- Carries a 200 mm grinding wheel on air films, with the motor's rotor on the same shaft: 6,000 rpm, 26 N m peak, up to 400 N upward at the wheel's rim.
- Datum: the wheel mount's upper face; heights upward.
- Mount: 40 mm recess, 4 mm deep; eight M6 screws on 66 mm.
- Bronze bearing at 0.5 MPa: thrust faces at 63 and 83 mm, in a 156 mm bore; from there a bore to 297 mm, 90 mm on two lands at 95 to 167 and 221 to 293 mm, 96 mm elsewhere. Films 16 µm.
- Seal bore at the nose: 90.6 mm.
- Rotor: 42 mm bore, 69 mm outside, from 339 to 459 mm; its cage rings, 50 mm bore, reach 10 mm further at each end. Toothed ring: 35 mm bore, from 501 to 511 mm.
- Cap with a 32 mm bore, top at 544 mm. In its top a V-ring for a 30 mm shaft turns with the shaft, from 536 to 542 mm. Above it a water union, M16 × 1.5, and a grip for a spanner.
- Deionised water flows from union to mount.
- The shaft goes in from below, rotor fitted. 40 a year.

Journal and thrust disc run on 16 µm of air, so they must be true to each other. I turn both from one bar and grind all seats and both thrust faces in one holding.

The steel is 420: it stands the water in its bore, and it hardens, so a touch spoils the bronze first.

The journal is 89.968 mm, which leaves 16 µm all round in the 90 mm bore. The disc is 154 × 20 mm. About 10,900 mm² of it faces the upper thrust face, so 400 N is a mean of 0.037 MPa against 0.5 MPa of supply. But it acts at the rim, 100 mm off the axis, and tilts the shaft with 40 N m. If that face took all of this and the journal none, the disc's edge would see 0.14 MPa more, or about 0.17 MPa: still well under the supply.

Above the journal the shaft steps down from 48 to 30 mm. Rotor and toothed ring go on from the top, and the 69 mm rotor follows through the 90 mm bearing.

An 8 mm bore runs right through. The end stands 18 mm above the cap, with two flats 27 mm apart for the spanner.

CAD program (FreeCAD, mm):

```python
"""Spindle shaft. Its rotor is smaller than its journal, so that both are drawn out downward as one. Origin: the face that the wheel mount bears on."""

import math
import FreeCAD as App
import Part
from FreeCAD import Vector


def both(u, *vs):
    """A pattern that is symmetric about the middle: -u and +u at each v."""
    return [(side * u, v) for v in vs for side in (-1, 1)]


def polar(r, angle):
    return r * math.cos(math.radians(angle)), r * math.sin(math.radians(angle))


def circle(d, n, start=0):
    return [polar(d / 2, start + 360 * k / n) for k in range(n)]


def span(size, middle=0):
    return middle - size / 2, middle + size / 2


BORE = 8
UNION_THREAD = 16
SHAFT_END_D = 30
SEGMENT_OUT = 5
RING_H = 25
MOUNT_AT = SEGMENT_OUT + RING_H
MOUNT_T = 18
MOUNT_PILOT = (40, 4)
MOUNT_SCREWS = circle(66, 8, 22.5)
NOSE_D = 90
BODY_TOP = 542
AIR_JOURNAL = 90
AIR_FILM = 0.016
BUSH_AT = 131
BUSH_L = 214
THRUST_D = 154
THRUST_T = 20
SHAFT_NECK = 48
JACKET_AT = 352
ROTOR_SEAT = 42
STACK_AT = JACKET_AT + 35
STACK_L = 120
ROTOR_GRIP = 0.05
TARGET_GRIP = 0.035
TOP_CAP_T = 50
SPEED_SENSOR_UP = 12
TARGET_T = 10
TARGET_SEAT = 35
SHAFT_FLATS = (27, 12)
TARGET_AT = BODY_TOP + SPEED_SENSOR_UP - TARGET_T / 2
SHAFT_TOP = BODY_TOP + TOP_CAP_T + 18
SHAFT_FLATS_AT = SHAFT_TOP - SHAFT_FLATS[1] / 2  # above the cap, for a spanner
METRIC = {3: (0.5, 3.4, 5.5, 2.5), 4: (0.7, 4.5, 7, 3), 5: (0.8, 5.5, 8.5, 4), 6: (1, 6.6, 10, 5), 8: (1.25, 9, 13, 6),
          10: (1.5, 11, 16, 8), 12: (1.75, 13.5, 18, 10), 16: (2, 17.5, 24, 14)}


def tap_drill(m, pitch=None):
    return round(m - (pitch or METRIC[m][0]) + 0.01, 1)


MIDDLE = [(0, 0)]


def hole(d, a, b, at=MIDDLE):
    return [Part.makeCylinder(d / 2, abs(b - a), Vector(x, y, min(a, b))) for x, y in at]


def tapped(m, face, depth, at=MIDDLE, pitch=None):
    """Blind threads, drilled three pitches deeper; the sign of depth is the way in."""
    pitch = pitch or METRIC[m][0]
    return (hole(m, face, face + depth, at)
            + hole(tap_drill(m, pitch), face, face + depth + math.copysign(3 * pitch, depth), at))


def turned(profile):
    """A profile of (diameter, z), revolved about z."""
    points = [Vector(d / 2, 0, z) for d, z in profile]
    face = Part.Face(Part.makePolygon(points + points[:1]))
    return face.revolve(Vector(0, 0, 0), Vector(0, 0, 1), 360)


def stepped(start, *steps, lead=0, edge=0):
    """A shaft along z. Each step is (diameter, where it ends); lead chamfers both ends, and edge the shoulders."""
    (first, _), (last, end) = steps[0], steps[-1]
    profile = [(0, start), (first - 2 * lead, start), (first, start + lead)]
    for (d, z), (following, _) in zip(steps, steps[1:]):
        size = edge if abs(following - d) > 4 * edge else 0
        if following < d:
            profile += [(d, z - size), (d - 2 * size, z), (following, z)]
        else:
            profile += [(d, z), (following - 2 * size, z), (following, z + size)]
    return turned(dict.fromkeys([*profile, (last, end - lead), (last - 2 * lead, end), (0, end)]))


def relief(d, z, width, depth=0.3):
    """A groove beside a shoulder, in which a thread or the grinding wheel runs out."""
    return [ring(d + 0.1, d - 2 * depth, z, z + width)]


def flats(across, a, b):
    """Two flats on a shaft, square to x."""
    return [Part.makeBox(across, 2 * across, b - a, Vector(x - across / 2, y - across, a)) for x, y in both(across, 0)]


def ring(outer, inner, a, b):
    return turned([(inner, a), (outer, a), (outer, b), (inner, b)])


def spindle_shaft_steps():
    """Diameter and end of: pilot, nose, thrust disc, journal, neck, rotor seat, shoulder and seat of the toothed ring, tail."""
    nose = MOUNT_AT + MOUNT_T
    steps = [(MOUNT_PILOT[0] - 0.02, nose), (NOSE_D, BUSH_AT - THRUST_T), (THRUST_D, BUSH_AT), (AIR_JOURNAL - 2 * AIR_FILM, BUSH_AT + BUSH_L),
             (SHAFT_NECK, STACK_AT), (ROTOR_SEAT + ROTOR_GRIP, STACK_AT + STACK_L), (ROTOR_SEAT - 2, TARGET_AT),
             (TARGET_SEAT + TARGET_GRIP, TARGET_AT + TARGET_T), (SHAFT_END_D, SHAFT_TOP)]
    return [(d, z - nose) for d, z in steps]


def spindle_shaft_flats():
    return span(SHAFT_FLATS[1], SHAFT_FLATS_AT - MOUNT_AT - MOUNT_T)


steps = spindle_shaft_steps()
_, under, disc, *_, top = [z for _, z in steps]
part = stepped(0.05 - MOUNT_PILOT[1], *steps, lead=0.5, edge=0.7)
cuts = [
    *relief(NOSE_D, under, -3, 0.5),
    *relief(AIR_JOURNAL, disc, 3, 0.5),
    *hole(BORE, -MOUNT_PILOT[1], top),
    *tapped(UNION_THREAD, top, -15, pitch=1.5),
    *tapped(6, 0, 14, MOUNT_SCREWS),
    *flats(SHAFT_FLATS[0], *spindle_shaft_flats()),
]
for tool in cuts:
    part = part.cut(tool)

result = part.removeSplitter()
Part.show(result)
```
